This plate closes the end of a bent steel channel and carries a bracket with two robot arms.

Datum: the channel's underside, on its middle plane. Inside, the channel is 262 mm wide, from z = 3 to z = 124, with 3 mm bend radii. Its top lips leave an opening 216 mm wide. A table top lies at z = 129, and the end has to be shut right up to it.

The bracket has M8 threads at y = ±68, z = 24 and 86. Two 6 mm dowels stand 8 mm out of it at y = ±45, z = 55. Cables pass through the bracket in a 36 mm hole at y = 0, z = 58.

The arms pull on the joint with 107 N m and 325 N. After an exchange the bracket must return to the same place. We need 100 a year.

The two upper screws take most of the moment. Tipping about the floor at z = 3, each pulls 107 × 0.083 / (2 × (0.083² + 0.021²)) = 0.6 kN, 63 mm from the channel's side wall. On a strip 100 mm wide, 8 mm plate sees about 36 MPa. A 3 mm sheet like the channel's would see about 250 MPa and yield.

So it is 8 mm S235, laser cut and welded in. Corners cut by 4 mm clear the channel's bends. Between the lips the plate rises to z = 129, with 0.3 mm of play at each side, and shuts the end. Below them it is 261.4 mm wide and 120.4 mm high, with 0.3 mm of play at its sides, its bottom and its shoulders under the lips. A plate just as large as the channel's inside would not go into a channel bent 0.5 mm too small. The lips would also stand 0.5 mm closer, and 0.2 mm at each side would not be enough there; 0.3 mm leaves 0.6 mm in all. The plate is tacked in the middle of this play, and the weld bridges it.

Four 9 mm holes leave the M8 screws free, because the dowels do the locating. One dowel has a reamed 6.02 mm hole. The other has a slot 1.5 mm longer than it is wide, so that small errors in spacing cannot jam the joint. A laser holds only about 0.1 mm, so the slot is milled to its width of 6.02 mm. The 36 mm cable hole matches the bracket's.

CAD program (OpenSCAD, mm):

```openscad
// Arm bulkhead. X is the brief's y and Y its z, from the same datum; Z = 0 is the face that meets the bracket.

$fn = 96;

FIT = 0.02;
PIN_FLOAT = 1.5;  // of two dowels, the second stands in a slot that is so much longer than wide
BRACKET_BOLTS = [for (y = [-68, 68], z = [24, 86]) [y, z]];
BRACKET_PINS = [[-45, 55], [45, 55]];
BRACKET_WAY = [0, 58, 36];  // y, z and diameter of the cables' way into the table; a trunk's plug passes it beside the other leads
TABLE_H = 129;
SHROUD_T = 2;
BEAM_T = 3;
BEAM_HALF = 134;
BEAM_LIP = 26;
END_PLATE_T = 8;
BULKHEAD_PLAY = 0.3;  // at each edge toward the bent channel, which may come out 0.5 too small; the weld bridges it
BEAM_H = TABLE_H - SHROUD_T;

bolt_d = 9;
pin_d = 6;
edge = 4;  // chamfer at the corners in the channel's bends

// The slot for the second of two dowels: it fits across, and is long toward the first.
module pin_slot(d) {
    shift = (PIN_FLOAT - FIT) / 2;
    hull()
        for (x = [-shift, shift])
            translate([x, 0]) circle(d = d + FIT);
}

// It rises between the beam's lips to the table top, and so shuts the beam's end.
module arm_bulkhead_outline() {
    half = BEAM_HALF - BEAM_T - BULKHEAD_PLAY;
    low = BEAM_T + BULKHEAD_PLAY;
    top = BEAM_H - BEAM_T - BULKHEAD_PLAY;
    lip = BEAM_HALF - BEAM_LIP - BULKHEAD_PLAY;
    polygon([
        [-half, low + edge], [-half + edge, low],
        [half - edge, low], [half, low + edge],
        [half, top - edge], [half - edge, top],
        [lip, top], [lip, TABLE_H],
        [-lip, TABLE_H], [-lip, top],
        [-half + edge, top], [-half, top - edge]
    ]);
}

module arm_bulkhead_face() {
    difference() {
        arm_bulkhead_outline();
        for (p = BRACKET_BOLTS)
            translate(p) circle(d = bolt_d);
        translate([BRACKET_WAY[0], BRACKET_WAY[1]]) circle(d = BRACKET_WAY[2]);
        translate(BRACKET_PINS[0]) circle(d = pin_d + FIT);  // reamed
        translate(BRACKET_PINS[1]) pin_slot(pin_d);
    }
}

linear_extrude(height = END_PLATE_T) arm_bulkhead_face();
```
